This is the fixed internal gear of a 120 to 1 strain wave reducer; 6,000 are needed a year. Heights run from its seat on the bearing's inner ring, forward positive. Inside it a two-lobed wave springs a 240-tooth flexspline, module 0.21 shifted out to a 50.82 mm pitch circle, outward by 0.23 mm; those teeth run from -2.9 to 7.5 mm and must mesh 0.27 mm deep. The inner ring offers a ground 54 mm bore, 6.5 mm deep, with sixteen M3 threads on a 62 mm circle and four more, 90° apart, each midway between two of them. The motor adapter seats at 7.5 mm, has a 70 mm pilot bore and sends its bolts through to the sixteen threads. The gear holds 147 N m in an emergency stop and runs in grease.

Two lobes call for two teeth more than the flexspline, so 242. Their pitch circle is 50.82 + 2 x 0.23 = 51.28 mm.

I turn the ring from 42CrMo4 bought quenched and tempered, so nothing distorts the teeth afterwards. Bore, spigot and 70 mm pilot come from one chucking, which keeps them true to each other. The teeth run straight through from end to end, so a broach can cut them all.

The spigot is 53.98 mm, 0.02 under its seat, and 2.5 mm long. It carries the teeth back to 10 mm of length and still has 1.1 mm of wall outside the tooth roots. Sixteen 3.5 mm holes clear the adapter's bolts. The four holes between them have counterbores 6 mm wide and 3.3 mm deep, which sink M3 heads below the adapter's face.

The model, in build123d:

```python
"""Circular spline. The rigid internal gear. Its seating face is on z = 0, and the spigot reaches back into the inner ring."""

import math
from build123d import *

SPLINE_W = 7.5
SPLINE_D = 70  # pilot, h7
SPLINE_PCD = 62  # the standard circle, which the motor's adapter has
SPLINE_HOLES = 16
BOLT_HOLE = 3.5  # clears the user's M3 bolts
EDGE = 0.3  # broken edges
LEAD = 0.5  # lead-in of pilots and seats
SCREWS = 4  # they hold the gear to the inner ring until the adapter's bolts are in
SPLINE_SCREW_ANGLE = 1.5 * 360 / SPLINE_HOLES  # midway between two holes
SINK_D, SINK_DEPTH = 6, 3.3
BEARING_PLAY = 0.015  # of the thin ball bearing between the oval cam and the flexspline, across the diameter, as bought
CAM_PRESS = 0.015  # the cam is so much larger than the bore of that ball bearing's inner ring: 85 MPa in that ring, which swells by just that play
FLEX_TEETH = 240
SPLINE_TEETH = FLEX_TEETH + 2
MODULE = 0.21
SHIFT = 1  # in modules: the teeth lie on 50.82
WAVE = 0.23  # the oval stands so far out of its mean circle on the long axis, and so far in on the short one
MESH_DEPTH = 0.27  # on the long axis; on the short one the tips pass each other by 2 x WAVE less this
DEDENDUM = 1.25 * MODULE
FLANK_ANGLE, FLANK_END = 12, 0.02  # the straight's lean, and its end above the pitch circle
TIP_ARC_R, TIP_ARC_ANGLE = 0.3, 45
SPLINE_GAP = 0.326
FLEX_PITCH_R = MODULE * (FLEX_TEETH / 2 + SHIFT)
SPLINE_PITCH_R = FLEX_PITCH_R + WAVE + (CAM_PRESS - BEARING_PLAY) / 2
SPLINE_TIP_R = SPLINE_PITCH_R - MESH_DEPTH / 2
SPLINE_BORE = 50.9  # as bored, before the teeth are cut
SPIGOT_D, SPIGOT_L, SPIGOT_PLAY = 54, 2.5, 0.02
SPLINE_ANGLE = 18.5
CAM_ANGLE = 153  # the cam's long axis in the reducer, where this gear stands turned by SPLINE_ANGLE


def section(*corners, chamfers=(), fillets=()):
    """Half section of a turned piece through corners (radius, z). chamfers and fillets: (number of the corner, size)."""
    with BuildSketch(Plane.XZ) as half:
        Polygon(*corners, align=None)
        for k, size in chamfers:
            chamfer(half.vertices().sort_by_distance((*corners[k], 0))[0], size)
        for k, size in fillets:
            fillet(half.vertices().sort_by_distance((*corners[k], 0))[0], size)
    return half.sketch


def tooth_gap(width, depth=DEDENDUM):
    """The gap between two teeth of either gear, its root at x = -depth and the pitch circle at x = 0."""
    lean = math.radians(FLANK_ANGLE)
    root_r = (width / 2 - depth * math.tan(lean)) * math.cos(lean) / (1 - math.sin(lean))
    with BuildSketch() as gap:
        with BuildLine():
            root = JernArc((-depth, 0), (0, 1), root_r, FLANK_ANGLE - 90)
            flank = Line(root @ 1, (FLANK_END, width / 2 + FLANK_END * math.tan(lean)))
            tip = JernArc(flank @ 1, flank % 1, TIP_ARC_R, TIP_ARC_ANGLE)
            Polyline(tip @ 1, ((tip @ 1).X, 0), root @ 0)
        make_face()
        mirror(about=Plane.XZ)
    return gap.sketch


def spline_teeth():
    """Outline of the circular spline's toothed bore. A gap lies on the cam's long axis, where a tooth of the flexspline stands in it."""
    gap = tooth_gap(SPLINE_GAP)
    with BuildSketch() as outline:
        Circle(SPLINE_TIP_R)
        with PolarLocations(SPLINE_PITCH_R, SPLINE_TEETH, CAM_ANGLE - SPLINE_ANGLE):
            add(gap, rotation=180)
    return outline.sketch


bore, spigot, outside = SPLINE_BORE / 2, (SPIGOT_D - SPIGOT_PLAY) / 2, SPLINE_D / 2
teeth = spline_teeth()
with BuildPart() as spline:
    revolve(section((bore, -SPIGOT_L), (spigot, -SPIGOT_L), (spigot, 0), (outside, 0), (outside, SPLINE_W), (bore, SPLINE_W),
                    chamfers=[(0, EDGE), (1, EDGE), (3, EDGE), (4, LEAD)]), Axis.Z)
    with Locations((0, 0, SPLINE_W)):
        with PolarLocations(SPLINE_PCD / 2, SPLINE_HOLES):
            Hole(BOLT_HOLE / 2)
        with PolarLocations(SPLINE_PCD / 2, SCREWS, SPLINE_SCREW_ANGLE):
            CounterBoreHole(BOLT_HOLE / 2, SINK_D / 2, SINK_DEPTH)
    extrude(Plane.XY.offset(-SPIGOT_L) * teeth, SPIGOT_L + SPLINE_W, clean=False, mode=Mode.SUBTRACT)

result = spline.part
```
